When the press isn't in use, its loose pump handle lies along the top of the head. Please design the peg that it rests against, so that it can't roll off the front. The handle is a steel tube 20 mm across and 525 long, weighing 0.7 kg.

The peg stands on a flat steel plate 10 mm thick with a tapped M8 through-hole. Under the plate there is free space around the hole. The whole press may be 1,650 mm high and the plate's top is at 1,462. Assemblers fit the peg near the end, from above, with an ordinary spanner. It will be handled with oily gloves in a damp garage. One per press, 1,500 a year.

This is a small turned part with hardly any load, so ease of cutting decides the material: free-cutting steel 11SMnPb30, from 27 mm hexagon bar, zinc-plated against damp.

The lower 19 mm stays hexagonal for the spanner. Above that it is turned to 20 mm, up to a height of 38. A 20 mm handle touches at a height of 10, so it meets the hexagon and can't ride over. The top edge has a 1 mm chamfer for the hands.

Below the shoulder is an M8 shank 11 long, which goes right through the 10 mm plate. A relief 6 across and 2 wide under the shoulder lets the thread run out, so the peg seats flat when it is tightened.

CAD program (FreeCAD, mm):

```python
"""Top stud."""

import math

import FreeCAD as App
import Part
from FreeCAD import Vector

STUD_D = 20
STUD_H = 38
STUD_AF = 27
STUD_HEX_H = 19
STUD_THREAD = 8
STUD_SHANK = 11
STUD_RELIEF = 6
STUD_RELIEF_W = 2

shank = Part.makeCylinder(
    STUD_THREAD / 2, STUD_SHANK - STUD_RELIEF_W, Vector(0, 0, -STUD_SHANK)
)
shank = shank.makeChamfer(
    1, [e for e in shank.Edges if e.BoundBox.ZMax < -STUD_SHANK + 0.1]
)
relief = Part.makeCylinder(
    STUD_RELIEF / 2, STUD_RELIEF_W, Vector(0, 0, -STUD_RELIEF_W)
)

hex_r = STUD_AF / 2 / math.cos(math.pi / 6)
points = [
    Vector(hex_r * math.cos(i * math.pi / 3), hex_r * math.sin(i * math.pi / 3), 0)
    for i in range(6)
]
hexagon = Part.Face(Part.makePolygon(points + [points[0]])).extrude(
    Vector(0, 0, STUD_HEX_H)
)

stud = Part.makeCylinder(STUD_D / 2, STUD_H)
stud = stud.makeChamfer(
    1, [e for e in stud.Edges if e.BoundBox.ZMin > STUD_H - 0.1]
)
stud = stud.multiFuse([hexagon, shank, relief]).removeSplitter()

result = stud
Part.show(result)
```
